The last gear of a timer drive must turn the output shaft with 0.1 N m, yet slip on it when the shaft is blocked or set by hand.

The driving pinion is brass: 16 teeth, module 0.3, 20°, shift +0.2, on an axis 13.2 mm away. The reduction is 4.5:1. Count from the shaft's collar face, toward the output: the pinion's teeth lie from -0.9 to +1.5 mm. The collar is 9 mm across. Beside it the shaft has a plain ground seat of 6.96 mm. A disc spring, 14 mm outside, presses this part on the collar with 210 N. The shoulder behind the spring will be ground to suit the thickness you choose.

Slipping starts at 0.16 to 0.25 N m. The gear turns at 0.2 rpm, greased, in room air. Yearly need: 20,000.

A ratio of 4.5 on 13.2 mm gives 72 teeth of module 0.3, with a shift of -0.2, 22.08 mm across the tips.

The wheel is 1.2 mm thick, which keeps it within the pinion's 1.5 mm. At 0.1 N m the tooth force is 100 / 10.8 = 9.3 N, about 75 MPa at the pinion's root. At the upper slip torque this rises to about 185 MPa, which hard brass stands. So C260 strip is enough; it is blanked flat and hobbed.

Slip needs a plain fit, not a press. The bore is 7 mm, 0.04 mm over the seat. It is chamfered by 0.3 mm on the collar's side, which keeps its edge out of the collar's corner. The ring that rubs then runs from 3.8 to 4.5 mm radius. Under 210 N its pressure is 11.5 MPa, moderate for greased brass on steel that slips only now and then. Both faces are flat, without a hub, so that collar and spring bear evenly.

The part in build123d (millimetres):

```python
"""Output wheel. It can slip on its seat, between the shaft's collar and the disc spring."""

import math
from build123d import *

def polar(radius, angle):
    return radius * math.cos(math.radians(angle)), radius * math.sin(math.radians(angle))


MOUTH = 0.3  # chamfer of reamed seats
STAGES = [
    (0.3, 10, 40, 0.25),
    (0.3, 16, 40, 0.2),
    (0.3, 16, 40, 0.2),
    (0.3, 16, 40, 0.2),
    (0.3, 17, 34, 0.2),
    (0.4, 12, 40, 0.3),
    (0.3, 16, 72, 0.2),
]
WHEELS = [(m, large, -shift) for m, small, large, shift in STAGES]
PRESSURE_ANGLE = 20
CUT_BACKLASH = 0.03
WHEEL_T = 1.2
OUTPUT_WHEEL_BORE = 7


def half_section(points, radii=()):
    """Half section through (radius, z) points, for a revolve; radii: (index of a point, its fillet)."""
    with BuildSketch() as section:
        Polygon(*points, align=None)
        for index, radius in radii:
            fillet(section.vertices().sort_by_distance((*points[index], 0))[0], radius)
    return Plane.XZ * section.sketch


def tip_diameter(module, teeth, shift):
    return module * (teeth + 2 + 2 * shift)


def gear_outline(module, teeth, shift, backlash=CUT_BACKLASH):
    """Involute spur gear with a tooth on +x."""
    pressure = math.radians(PRESSURE_ANGLE)
    base = module * teeth / 2 * math.cos(pressure)
    tip = tip_diameter(module, teeth, shift) / 2
    root = tip - 2.25 * module
    foot = max(base, root)

    def half_tooth(radius):
        roll = math.acos(min(base / radius, 1))
        at_pitch = (math.pi / 2 + 2 * shift * math.tan(pressure) - backlash / module) / teeth
        return math.degrees(at_pitch + math.tan(pressure) - pressure - math.tan(roll) + roll)

    pitch = 360 / teeth
    with BuildLine() as tooth:
        for side in (-1, 1):
            ThreePointArc(*[polar(r, side * half_tooth(r)) for r in (foot, (foot + tip) / 2, tip)])
            if foot > root:
                Line(*[polar(r, side * half_tooth(foot)) for r in (root, foot)])
        ThreePointArc(*[polar(tip, side * half_tooth(tip)) for side in (-1, 0, 1)])
        ThreePointArc(*[polar(root, a) for a in (half_tooth(foot), pitch / 2, pitch - half_tooth(foot))])
    return Face(Wire([edge.rotate(Axis.Z, k * pitch) for k in range(teeth) for edge in tooth.edges()]))


def seats(diameter, thickness, places, front=True, mouth=MOUTH):
    """Reamed holes through a plate or wheel, chamfered on the face that the part enters."""
    r = diameter / 2
    outline = [(0, 0), (r + mouth, 0), (r, mouth), (r, thickness), (0, thickness)]
    hole = revolve(half_section([(x, thickness - z if front else z) for x, z in outline]), Axis.Z, mode=Mode.PRIVATE)
    return [Pos(x, y) * hole for x, y in places]


gear = WHEELS[6]
width = WHEEL_T
bore = OUTPUT_WHEEL_BORE
front = False
mouth = MOUTH

with BuildPart() as wheel:
    extrude(gear_outline(*gear), amount=width, dir=(0, 0, 1))
    add(seats(bore, width, [(0, 0)], front, mouth), mode=Mode.SUBTRACT)

result = wheel.part
```
